A robot's head turns 65 degrees each way on this upright shaft, which runs in two ball bearings of 30 mm bore and 7 mm width; from the top face of the upper one as datum, the lower one's top face is 40 mm down, a loose ring under it ends 54 mm down, where the stack must be held, and a toothed pulley of 28 mm bore fills 59 to 80 mm down, with two M4 screws with 2.5 mm dog points 63 mm down, 90 degrees apart. The head's neck sits 55 mm up on four M4 screws on a 40 mm circle, within a free space of 58 mm diameter, and four 4 mm cables must pass from below into the head. Loads are 4 N m from the belt and a guest's 100 N sideways, 183 mm up; indoors, 200 a year.

The cables decide the inside: a 22 mm bore gives four 4 mm leads room to twist. The bearings decide the outside. Between them, bending is small: 100 N x 186 mm on a 30/22 mm tube is about 10 MPa, so 6061-T6 is enough.

I turn it from bar, with both bearing seats, the pulley's seat and the groove in one set-up, so that they run true to each other. A 33.5 mm neck makes the shoulder on the upper bearing's inner ring. A circlip in a 28.6 mm groove holds the stack from below and leaves 3.3 mm of wall.

The end steps down to 28 mm, so the pulley goes up against a shoulder. Two 2.6 mm holes take the dog points; 4 N m at 14 mm radius is 286 N between them. On top, a flange of 50 mm diameter and 8 mm thickness gives the neck's M4 screws their thread.

The part in CadQuery (millimetres):

```python
"""Pan spindle."""

import cadquery as cq

WALL = 3.0
YOKE_Z = 1305
HORN_H = 6
NECK_PLATE_Z = 1198
NECK_PLATE_T = 4
BEARING_BORE = 30
BEARING_W = 7
BEARING_SPAN = 40
PAN_LEDGE = 2
PAN_HIGH = PAN_LEDGE + BEARING_SPAN + BEARING_W
COLLAR_Z = NECK_PLATE_Z + PAN_HIGH
SPINDLE_BORE, SPINDLE_NECK_D, SPINDLE_FLANGE_D, SPINDLE_FLANGE_T, YOKE_CIRCLE = 22, 33.5, 50, 8, 40
SPINDLE_UP, SPINDLE_DOWN = YOKE_Z - WALL - COLLAR_Z, 81  # from its shoulder
CLIP_D = 28.6
CLIP_GROOVE = 1.6
CLIP_SPACER = 7  # brings the circlip down out of the housing, where pliers reach it
CLIP_DOWN = BEARING_SPAN + BEARING_W + CLIP_SPACER
PULLEY_H = 21
PULLEY_BORE = 28
SET_SCREW_Z = 17
DOG_HOLE = 2.6
PAN_SERVO_Z = NECK_PLATE_Z - NECK_PLATE_T
PULLEY_Z = PAN_SERVO_Z - HORN_H - PULLEY_H

# hollow for the head's cables; the pulley goes up against a shoulder, and its set screws enter two holes
bore, end, seat, neck, flange = (d / 2 for d in (SPINDLE_BORE, PULLEY_BORE, BEARING_BORE, SPINDLE_NECK_D, SPINDLE_FLANGE_D))
clip, under, step = -CLIP_DOWN, SPINDLE_UP - SPINDLE_FLANGE_T, PULLEY_Z + PULLEY_H - COLLAR_Z

part = (
    cq.Workplane("XZ")
    .polyline([
        (bore + 1, -SPINDLE_DOWN), (end - 0.5, -SPINDLE_DOWN), (end, 0.5 - SPINDLE_DOWN), (end, step), (seat - 0.3, step), (seat, step + 0.3),
        (seat, clip - CLIP_GROOVE), (CLIP_D / 2, clip - CLIP_GROOVE), (CLIP_D / 2, clip), (seat, clip),
        (seat, 0), (neck, 0), (neck, under), (flange, under), (flange, SPINDLE_UP), (bore + 1, SPINDLE_UP), (bore, SPINDLE_UP - 1), (bore, 1 - SPINDLE_DOWN),
    ])
    .close()
    .revolve(360, (0, 0, 0), (0, 1, 0))
)

# the corner between neck and flange
part = part.edges(
    cq.selectors.BoxSelector((-neck - 1, -neck - 1, under - 0.1), (neck + 1, neck + 1, under + 0.1), boundingbox=True)
).fillet(0.4)

yoke_holes = (
    cq.Workplane("XY", origin=(0, 0, under))
    .polarArray(YOKE_CIRCLE / 2, 45, 360, 4)
    .circle(4 / 2)
    .extrude(SPINDLE_FLANGE_T)
)
part = part.cut(yoke_holes)

# set screw holes, towards +y and -x
set_screw_at = (0, 0, PULLEY_Z + SET_SCREW_Z - COLLAR_Z)
for plane in ("XZ", "YZ"):
    part = part.cut(cq.Workplane(plane, origin=set_screw_at).circle(DOG_HOLE / 2).extrude(-seat))

result = part
```
